- Turns a hand screw's rotation into the sideways movement of a slide, 24 mm each way.
- Screw: M16 x 2, steel, turned by a 63 mm star knob.
- Seat: a bore of 22 right through a lug 30 long on the aluminium slide. A set screw reaches the seat from above, halfway along.
- The nut also ends the travel: on the knob's side it meets a plastic bush flange of 20, on the other an 18 mm washer on the screw's end. With the slide in mid-travel, the bush flange stands 27 from the lug's near face and the washer 24 from its far face.
- Turned hard against a stop, the screw pushes with about 2,000 N.
- Dust, seldom greased. 25 needed a year.

A steel screw that is seldom greased wants a bronze nut, so this is phosphor bronze, turned, drilled and tapped in one chucking, with the flange faced in a second.

The body is 22.04 in diameter and presses into the lug with 0.04 of interference; the set screw only backs this up. A flange of 30 x 3 lies on the lug's knob side. It stops the nut from being pulled through, and gives the bush a broad metal face to meet at the end of travel. At the other end the body finishes level with the lug, and the washer meets it there.

The thread runs through all 33 mm, or 16 turns. At 2,000 N that makes about 2.4 MPa on the flanks, low enough for slow movement by hand. Outer corners have a 0.5 lead-in for pressing.

The part in FreeCAD (millimetres):

```python
"""Cross nut."""

import FreeCAD as App
import Part
from FreeCAD import Vector

LEAD_IN = 0.5  # at seats and shaft ends
LUG_L = 30
NUT_D = 22
NUT_FLANGE = 30
NUT_FLANGE_T = 3
SCREW_D = 16

bore_r = SCREW_D / 2
flange_r = NUT_FLANGE / 2
nut_r = (NUT_D + 0.04) / 2

# An outline of (radius, z) revolved about z
outline = [
    (bore_r, -NUT_FLANGE_T),
    (flange_r - LEAD_IN, -NUT_FLANGE_T),
    (flange_r, -NUT_FLANGE_T + LEAD_IN),
    (flange_r, -LEAD_IN),
    (flange_r - LEAD_IN, 0),
    (nut_r, 0),
    (nut_r, LUG_L - LEAD_IN),
    (nut_r - LEAD_IN, LUG_L),
    (bore_r, LUG_L),
]
points = [Vector(r, 0, z) for r, z in outline]
profile = Part.Face(Part.makePolygon(points + [points[0]]))
nut = profile.revolve(Vector(0, 0, 0), Vector(0, 0, 1), 360)

result = nut
Part.show(result)
```
